A 1.2 kg motor stands upright, shaft down, and drives a horizontal V-belt; this part holds it over a steel floor. The motor's face must lie 73.65 mm above the floor. It has a 25 mm pilot, 2 mm high, and four M5 threads on a 64 mm circle, at 45° to the belt's direction. Measured from the shaft axis, the floor has M6 threads 30 mm either way along the belt and 78 mm either way across it. The pulley and its hub reach from 37 to 66 mm above the floor. The belt leaves on one side and spreads to 41 mm each side of centre by 50 mm from the axis. The motor must shift at least 8 mm each way to tension the belt, which pulls with some 50 N. It is dry there, and 600 are needed yearly.

The pulley hangs below the motor's face, so the bracket is a bridge with the pulley under it. It is one strip of 3.04 mm steel, laser cut and bent into a hat 100 mm long. The legs stand 110 mm apart inside, which leaves 14 mm beside the belt where it comes out. They run parallel with the belt, so its pull acts in their own plane, where sheet is stiff.

The bridge's underside is 70.6 mm above the floor, about 4 mm over the pulley's hub. A 26 mm hole takes the motor's pilot, and the sheet is thicker than the pilot is high.

The feet have slots 26 x 6.6 mm along the belt, so M6 bolts allow 10 mm each way. Zinc plating is enough here.

CAD program (FreeCAD, mm):

```python
"""Motor bracket.

The origin is on the shaft axis in the motor's face, 73.65 above the steel floor; x runs along the belt and z up.
BOTTOM, PAN_TOP (the floor's upper face) and MOTOR_Z (the motor's face) are heights above the ground that the product stands on.
"""

from math import cos, radians, sin, sqrt

import FreeCAD as App
import Part
from FreeCAD import Vector

T11 = 3.04
THICK_PLATE = 6.35
BOTTOM = 72
PAN_TOP = BOTTOM + THICK_PLATE
MOTOR_Z = 152
SIDES = (-1, 1)


def polar(r, angle):
    return r * cos(radians(angle)), r * sin(radians(angle))


BRACKET_BOLTS = [(s * 30, t * 78) for s in SIDES for t in SIDES]
MOTOR_HOLES = [polar(32, a) for a in range(45, 360, 90)]


def drill(d, places, depth=15):
    return [Part.makeCylinder(d / 2, depth, Vector(x, y, -depth)) for x, y in places]


def outline(x, *corners):
    """A right-angled polygon across the x axis; a corner's third number rounds it."""
    points = [Vector(x, c[0], c[1]) for c in corners]
    edges = []
    starts, ends = [], []
    for i, (corner, p) in enumerate(zip(corners, points)):
        r = corner[2] if len(corner) == 3 else 0
        a = (points[i - 1] - p).normalize()
        b = (points[(i + 1) % len(points)] - p).normalize()
        starts.append(p + a * r)
        ends.append(p + b * r)
        if i:
            edges.append(Part.LineSegment(ends[i - 1], starts[i]).toShape())
        if r:
            middle = p + (a + b) * (r * (1 - sqrt(0.5)))
            edges.append(Part.Arc(starts[i], middle, ends[i]).toShape())
    edges.append(Part.LineSegment(ends[-1], starts[0]).toShape())
    return Part.Face(Part.Wire(edges))


def mirrored(*half):
    """A line of corners from left to right, from its right half."""
    return [(-x, *rest) for x, *rest in reversed(half)] + list(half)


def slot(length, width, height, x, y, z):
    """A slot along x, centred on x and y, that rises from z."""
    r = width / 2
    c = length / 2 - r
    wire = Part.Wire([
        Part.LineSegment(Vector(x - c, y - r, z), Vector(x + c, y - r, z)).toShape(),
        Part.Arc(Vector(x + c, y - r, z), Vector(x + c + r, y, z), Vector(x + c, y + r, z)).toShape(),
        Part.LineSegment(Vector(x + c, y + r, z), Vector(x - c, y + r, z)).toShape(),
        Part.Arc(Vector(x - c, y + r, z), Vector(x - c - r, y, z), Vector(x - c, y - r, z)).toShape(),
    ])
    return Part.Face(wire).extrude(Vector(0, 0, height))


low = PAN_TOP - MOTOR_Z
near = mirrored((55, -T11, T11), (55, low, 2 * T11), (92, low))
far = mirrored((55 + T11, 0, 2 * T11), (55 + T11, low + T11, T11), (92, low + T11))
bracket = outline(-50, *near, *reversed(far)).extrude(Vector(100, 0, 0))

cuts = drill(26, [(0, 0)])
cuts += drill(5.5, MOTOR_HOLES)
cuts += [slot(26, 6.6, T11, x, y, low) for x, y in BRACKET_BOLTS]  # belt tension

result = bracket.cut(cuts)
Part.show(result)
```
